Close the outside of a small combat robot's wheel pod and hold the outer ends of its axles. Measure x rearward from the front axle and z up from the floor.

Six fixed axles, 5.92 mm in diameter and tapped M3, end flush against your inner face at z 30 and x 0, 35, 70, 140, 175 and 210. A 5.95 mm shaft turns at x 105, z 47.2 and reaches 2 mm beyond that face; a 9 mm collar on it may rub there. The wheels run 0.85 mm inside the face; the hubs on the axles may rub on it.

Flat bars lie on your outside under the end pairs of axle screws. The front bar can take 20 N upward, 85 mm ahead of x 0. Stay between x -25 and 240 and between z 10 and 63. Expect knocks and dust. The robot should be light. We need two a year.

The plate must join seven points in one plane, run against hubs and a collar, and weigh little. I laser-cut it from 3 mm acetal. It weighs about 40 g, against about 76 g for the same plate in aluminium, and these can rub on it without a bush.

Six 3.2 mm holes take the axle screws. The front bar loads the first with 20 x (85 + 35) / 35 = 69 N. The 3 mm screw bears on 3 x 3 mm of the plate, so that is 7.6 MPa, which acetal bears easily.

The shaft gets a 6.2 mm hole, 0.25 mm over its diameter, and ends 1 mm inside the outer face. Most of the plate is a band from z 12.5 to 47.5, which clears the floor. The shaft's hole would break out of that band's top, so the edge steps up to z 59 between x 70.5 and 139 and leaves about 8.7 mm above the hole. The corners are rounded 0.8 mm.

The part in CadQuery (millimetres):

```python
"""Outer plate, drawn flat: x runs rearward from the front axle, y is the height above the floor (the brief's z), and the thickness runs along z."""

import math
import cadquery as cq


def polar(centre, radius, angle):
    return centre[0] + radius * math.cos(math.radians(angle)), centre[1] + radius * math.sin(math.radians(angle))


def bearing_to(a, b):
    return math.degrees(math.atan2(b[1] - a[1], b[0] - a[0]))


def apex(a, from_a, b, from_b):
    """The point at these distances from a and b, on the right of the line from a to b."""
    span = math.dist(a, b)
    return polar(a, from_a, bearing_to(a, b) - math.degrees(math.acos((from_a**2 + span**2 - from_b**2) / (2 * from_a * span))))


M3_CLEAR = 3.2
FLAT_BAR = 3
WHEEL_GEAR, IDLER, DRIVE_GEAR = (1, 42), (1, 28), (1, 36)  # module, teeth


def centres(a, b):
    module, teeth = a
    return module * (teeth + b[1]) / 2


WHEEL_D = 60
AXLE_Z = WHEEL_D / 2
AXLE_PITCH = 2 * centres(WHEEL_GEAR, IDLER)
WHEELS = [(k * AXLE_PITCH, AXLE_Z) for k in range(4)]
IDLERS = [(k * AXLE_PITCH, AXLE_Z) for k in (0.5, 2.5)]
DRIVE_AT = apex(WHEELS[2], centres(WHEEL_GEAR, DRIVE_GEAR), WHEELS[1], centres(WHEEL_GEAR, DRIVE_GEAR))
OUTER_OUTLINE = [(-17.5, 14.5), (-15.5, 12.5), (231, 12.5), (231, 47.5), (139, 47.5), (139, 59), (70.5, 59), (70.5, 47.5), (-17.5, 47.5)]
SHAFT_HOLE_D = 6.2


plate = (
    cq.Workplane("XY")
    .polyline(OUTER_OUTLINE)
    .close()
    .extrude(FLAT_BAR)
    .edges("|Z")
    .fillet(0.8)
    .faces(">Z")
    .workplane(origin=(0, 0, 0))
    .pushPoints(WHEELS + IDLERS)
    .hole(M3_CLEAR)
    .pushPoints([DRIVE_AT])
    .hole(SHAFT_HOLE_D)
)

result = plate
```
